A bogie of our floor robot rocks on a fixed 20 mm pin. I need the piece that joins the bogie's side plate to the pin's two bushes.

Take the inner support's face as zero, along the pin. The outer support's face is at 120. The side plate is 10 thick and lies from 107.5 to 117.5. The bushes are flanged bronze, 20 x 23, with 15 mm of barrel and a 1.5 mm flange, one at each end. Allow 0.5 mm of play at each support.

The wheel's load acts far out, at 153. Reckon with 1 kN at rest and 2 kN over a sill. The bogie rocks through 10 degrees, indoors, without regreasing. Each robot has two: 2,400 a year.

Because the load hangs outside both supports, the bushes should stand as far apart as the room allows. Taking two flanges and two gaps from 120 mm leaves a boss 116 long, with the bushes' middles 101 apart.

At 2 kN the outer bush then carries 2,000 x 143.5/101 = 2,840 N. Over 20 x 15 mm that is 9.5 MPa, modest for a lined bronze bush.

The boss is turned from S235, which welds well to the side plate. It is 35 across, and its finished 23 mm bore leaves a wall of 6 mm. The bore runs straight through, which lets both seats be finished in one pass and in line. That pass must come after welding: the outer seat lies right inside the side plate, and the weld's shrinkage can spoil a 23 H7 bore, whose tolerance is only 0.021 mm. A bore turned to 23 mm at once would leave nothing to cut, so it is turned to 22 mm first and finished to 23 H7 once the boss is welded in. Of that 0.5 mm a side, the boss's play of 0.35 mm in the plate's laser-cut hole can take 0.18 mm; the other 0.3 mm is for a boss that the weld pulls out of square. That is enough only if a jig holds the boss square to the plate while it is welded: in a hole just 10 mm deep, the same play would let it lean by nearly 2 degrees, which is over 3 mm at its inner end. I ask the side plate's designer to put the jig and the finishing pass on the drawing of the welded plate. The chamfer at each end is turned 1 mm deep, so that 0.5 mm of it is left to lead the bushes in as they are pressed.

The model, in build123d:

```python
"""Pivot boss. z runs outward along the pin; z = 0 lies 2 mm out from the inner support's face."""

from build123d import *

BOSS_D = 35
BUSH_D = 23
BORE_STOCK = 1  # on the diameter; the bore is finished to 23 H7 after welding
BOSS_L = 116


def outline(corners, plane=Plane.XY):
    """A sketch through corners (u, v), or (u, v, radius) where they are rounded."""
    with BuildSketch(plane) as sketch:
        twice_area = sum(a[0] * b[1] - a[1] * b[0] for a, b in zip(corners, corners[1:] + corners[:1]))
        Polygon(*[c[:2] for c in (corners if twice_area > 0 else corners[::-1])], align=None)
        for u, v, radius in (c for c in corners if len(c) > 2 and c[2]):
            fillet(sketch.vertices().sort_by_distance((u, v, 0))[0], radius)
    return sketch.sketch


def turned(profile, mode=Mode.ADD):
    """A profile of (diameter, z) revolved about z."""
    revolve(outline([(c[0] / 2, *c[1:]) for c in profile], Plane.XZ), Axis.Z, mode=mode)


def bush_boss(d, length):
    bore, lead = BUSH_D - BORE_STOCK, 0.5 + BORE_STOCK / 2  # 0.5 of each chamfer is left in the finished bore
    turned([(BUSH_D + 1, 0), (d, 0), (d, length), (BUSH_D + 1, length), (bore, length - lead), (bore, lead)])


with BuildPart() as boss:
    bush_boss(BOSS_D, BOSS_L)

result = boss.part
```
